This turntable joins a desktop robot's upper body to its waist bearing. One hundred a year, indoors. Heights are from the table top, on the waist axis; the front is −y.

- Bearing inner ring: 50 mm bore, 55.6 mm outside, z 84 to 92. A drive horn clamps it from below, with a 37.94 mm pilot up to z 85.5 and four M3 screws on a 44 mm circle at 45°.
- Torso shell: 109.1 mm bore, resting at z 104, with radial M2.5 screws at z 101, at 0°, 90° and 180°.
- Computer: four standoffs with M2.5 screws from below, at x ±24.5, y −39 and 19. Its board lies at z 114.5.
- Stop screw: M4, hanging at y −46, in a clinch nut with a 5.4 mm shank.
- Fixed screw heads below reach z 95.2.
- Leads pass up the middle.
- Loads: 19 N m of tilt and 2.9 N m of drive torque.

The disc needs a true bearing journal and a wide, light platform on one axis. I turn it from 6061-T6 and drill it in a jig. Journal and horn pilot are cut in one chucking, so the drive runs true to the bearing.

The journal is 49.96 mm, a slip fit. It ends at z 84.1, 0.1 mm short of the ring's lower face, so the horn clamps the ring and not the disc. A 53.5 mm shoulder touches the inner ring only.

The platform starts at z 96, which clears the screw heads below by 0.8 mm. Its floor is 2.5 mm thick, and a rim of 108.8 mm rises to z 104. The rim wall of 3.9 mm gives the torso's M2.5 screws their thread. The recess inside it saves mass and leaves room for the clinch nut. The 38 mm bore serves as both horn pilot and cable way. Standoff screws are countersunk underneath, so the stop screw's head is the only one that stands out under the platform.

The model, in build123d:

```python
"""Waist disc."""

import math
from build123d import *

SEAM = 0.3
SLIP, NIP, LEAD = 0.04, 0.1, 0.5  # play of a bearing seat, how far a clamped ring stands proud, lead-in
WAIST_BORE = 50
WAIST_RACE_W = 8
WAIST_RACE_Z = 84
DISC_D, DISC_Z, DISC_TOP, DISC_BORE, DISC_SHOULDER = 108.8, 96, 98.5, 38, 53.5
RIM_D, RIM_TOP, RIM_SCREW_Z, RIM_SCREW_ANGLES = 101, 104, 101, (0, 90, 180)
HORN_SCREW_R = 22
WAIST_STOP_R = 46
CLINCH_SHANK = (5.4, 0.9)
COMPUTER_HOLES = [(x, y) for x in (-24.5, 24.5) for y in (-39, 19)]
CLEAR, SUNK = {1.6: 1.8, 2: 2.2, 2.2: 2.5, 2.5: 2.7, 2.9: 3.2, 3: 3.4, 4: 4.5}, 2.24
DOWN = (Align.CENTER, Align.CENTER, Align.MAX)


def polar(r, angle):
    return r * math.cos(math.radians(angle)), r * math.sin(math.radians(angle))


def square(r):
    """Four places on a circle, between the axes."""
    return [polar(r, 45 + 90 * k) for k in range(4)]


def frame(origin, z, x):
    return Plane(origin, x_dir=x, z_dir=z).location


def radial(r, z, angles=(0, 180)):
    """Seats of screws that point at the z axis."""
    return [frame((*polar(r, a), z), (*polar(1, a), 0), (0, 0, 1)) for a in angles]


def seats(points, z, down=False):
    """Seats of screws that go in from above, or from below."""
    return [Pos(x, y, z) * Rot(180 * down, 0, 0) for x, y in points]


def drill(places, d, depth, above=0):
    with Locations(*(place * Pos(0, 0, above) for place in places)):
        Cylinder(d / 2, depth + above, align=DOWN, mode=Mode.SUBTRACT)


def countersink(places, screw, depth):
    with Locations(*places):
        CounterSinkHole(CLEAR[screw] / 2, SUNK * screw / 2, depth, 90)


STANDOFF_SEATS = seats(COMPUTER_HOLES, DISC_Z, True)
WAIST_STOP_HOLE = [(0, -WAIST_STOP_R)]
RACE_TOP = WAIST_RACE_Z + WAIST_RACE_W
JOURNAL_R = (WAIST_BORE - SLIP) / 2
JOURNAL_END = WAIST_RACE_Z + NIP
WAIST_DISC = ([(JOURNAL_R - LEAD, JOURNAL_END), (JOURNAL_R, JOURNAL_END + LEAD), (JOURNAL_R, RACE_TOP), (DISC_SHOULDER / 2, RACE_TOP), (DISC_SHOULDER / 2, DISC_Z),
               (DISC_D / 2 - SEAM, DISC_Z), (DISC_D / 2, DISC_Z + SEAM), (DISC_D / 2, RIM_TOP - LEAD), (DISC_D / 2 - LEAD, RIM_TOP)],
              [(RIM_D / 2, RIM_TOP), (RIM_D / 2, DISC_TOP), (DISC_BORE / 2 + 1, DISC_TOP), (DISC_BORE / 2, DISC_TOP - 1), (DISC_BORE / 2, JOURNAL_END)])

with BuildPart() as part:
    with BuildSketch(Plane.XZ):
        Polygon(*sum(WAIST_DISC, []), align=None)
    revolve(axis=Axis.Z)
    drill(seats(square(HORN_SCREW_R), DISC_TOP), 3, DISC_TOP - WAIST_RACE_Z)  # M3
    countersink(STANDOFF_SEATS, 2.5, DISC_TOP - DISC_Z)
    drill(seats(WAIST_STOP_HOLE, DISC_TOP), CLINCH_SHANK[0], DISC_TOP - DISC_Z)  # for the nut of the stop screw
    drill(radial(DISC_D / 2, RIM_SCREW_Z, RIM_SCREW_ANGLES), 2.5, DISC_D - RIM_D)  # M2.5

result = part.part
```
